- Connects a mower's cutter motor to its blade disc.
- Datum: upper face of the blade disc, z upward along the motor's axis.
- Blade disc: plastic, 3 mm thick here, centre hole Ø14.15; three Ø4.4 holes on a 14 mm radius for M4 × 8 screws from below.
- Motor shaft: Ø8, hangs down to z −1.5, with a flat 3.5 mm from the axis between z 5.5 and 11.5.
- Motor housing begins at z 14 and stands still.
- Speed 2,300 rpm. Torque 0.18 N m driving, about 0.41 N m when the motor brakes. The disc must run true.
- Wet grass and fertiliser all season.
- 40,000 a year.

What matters is that shaft bore and disc seat share one axis. I turn the hub from 6061-T6 aluminium, cutting bore and pilot in one chucking. It adds little inertia, and anodising protects it against wet grass.

A pilot, 14 mm in diameter and 2.5 mm long, centres the disc. The flange above is 38 mm wide, to keep the disc square, and 5 mm thick: an M4 × 8 screw passes the 3 mm disc and fills the thread without standing out. The three holes are drilled in a jig.

The boss is 18 mm in diameter and ends at z 12, 2 mm below the motor housing. An M4 set screw at z 8.5 meets the middle of the shaft's flat. At 0.41 N m the force at the shaft's surface is about 103 N, and the flat keeps the hub from slipping round.

CAD program (FreeCAD, mm):

```python
"""Disc hub. Pilot, flange with three M4 holes, and boss with an M4 set screw on the motor shaft's flat. z = 0 is the pilot's end."""

import FreeCAD as App
import Part
from FreeCAD import Vector

SHAFT_D = 8
DISC_SCREW_R = 14
HUB_Z, HUB_D, HUB_SET_Z = (50.5, 53, 58, 65), (14, 38, 18), 61.5  # pilot, flange, boss


def around(count, start=0):
    return [start + 360 * k / count for k in range(count)]


def profile(*corners, y=0):
    """An upright face from corners (x or r, z), to revolve or to extrude along y."""
    points = [Vector(x, y, z) for x, z in corners]
    return Part.Face(Part.makePolygon(points + points[:1]))


def bore(d, z0, z1, at=(0, 0)):
    return Part.makeCylinder(d / 2, z1 - z0, Vector(at[0], at[1], z0))


def spun(shape, angles):
    return [shape.rotated(Vector(0, 0, 0), Vector(0, 0, 1), a) for a in angles]


(pilot, flange, boss), (_, z1, z2, z3) = (d / 2 for d in HUB_D), (z - HUB_Z[0] for z in HUB_Z)
r = SHAFT_D / 2
hub = profile(
    (r, 0), (pilot - 0.5, 0), (pilot, 0.5), (pilot, z1), (flange - 0.5, z1), (flange, z1 + 0.5),
    (flange, z2), (boss, z2), (boss, z3), (r, z3),
).revolve(Vector(0, 0, 0), Vector(0, 0, 1), 360)
hub = hub.cut(spun(bore(4, z1, z2, (DISC_SCREW_R, 0)), around(3)))
hub = hub.cut(Part.makeCylinder(2, boss + 1, Vector(0, 0, HUB_SET_Z - HUB_Z[0]), Vector(-1, 0, 0)))

result = hub
Part.show(result)
```
